Seal a motor's terminal box to IP54 between a flat, milled housing top and a cast cover, 58 mm square with 3.5 mm corners and a 2.5 mm rim. Only two M4 screws pull the cover down, at opposite corners 21.5 mm from both centrelines, in bosses of 4.5 mm radius; their holes are open to the outside underneath, so the seal must pass on their inner side. An earth screw in a third corner, at the same offsets, and leads in the fourth need free space. So do two neighbours beside the screws: at one, the pocket of the terminal board, whose corner has a 6.5 mm radius centred 12 and 13.5 mm from the centrelines; at the other, the leads' rubber bush, 9.5 mm across and 1.2 mm high, 21 and 10.5 mm from them. The joint sees oil mist, wood dust and −20 to 80 °C, and 3,000 are used a year.

With screws at two corners only, the other two are pressed by the cover's stiffness alone. A soft sheet is needed there: NBR of 40 Shore A, which also stands oil. It is 1.2 mm thick and is clamped to about 0.95 mm, a squeeze of 21%. I estimate 28% at the screws and 12% at the far corners; the far corners are the ones to test.

The outline follows the cover. The window leaves a strip 3.2 mm wide along the sides, a little more than the cover's rim. At the two screws it steps in to 16 mm from the centrelines, so rubber surrounds each 4.5 mm hole and the seal runs inside it. At the other two corners the window stays wide for the earth screw and the leads.

Its inner corners have a 4.5 mm radius, which a bent steel-rule die can follow. At one screw this radius also keeps the rubber just clear of the board's pocket. The bush is only 0.05 mm from the side strip and may touch it once squeezed; that does no harm, as both are soft and the cover's rim presses 0.75 mm further out.

CAD program (CadQuery, mm):

```python
"""Gasket."""

import cadquery as cq

BOX = 58
BOX_R = 3.5
SCREW_OFFSET = 21.5
SCREW_CLEAR = 4.5
COVER_HOLES = [(SCREW_OFFSET, -SCREW_OFFSET), (-SCREW_OFFSET, SCREW_OFFSET)]
GASKET_T = 1.2
GASKET_IN, GASKET_EAR, GASKET_R = 25.8, 16, 4.5
GASKET_WINDOW = [(s * x, s * y) for s in (1, -1) for x, y in
                 ((GASKET_EAR, -GASKET_IN), (GASKET_EAR, -GASKET_EAR), (GASKET_IN, -GASKET_EAR), (GASKET_IN, GASKET_IN))]

window = (
    cq.Workplane("XY")
    .polyline(GASKET_WINDOW)
    .close()
    .extrude(GASKET_T)
    .edges("|Z")
    .fillet(GASKET_R)
)

gasket = (
    cq.Workplane("XY")
    .rect(BOX, BOX)
    .extrude(GASKET_T)
    .edges("|Z")
    .fillet(BOX_R)
    .cut(window)
    .faces(">Z")
    .workplane(origin=(0, 0, 0))
    .pushPoints(COVER_HOLES)
    .hole(SCREW_CLEAR)
)

result = gasket
```
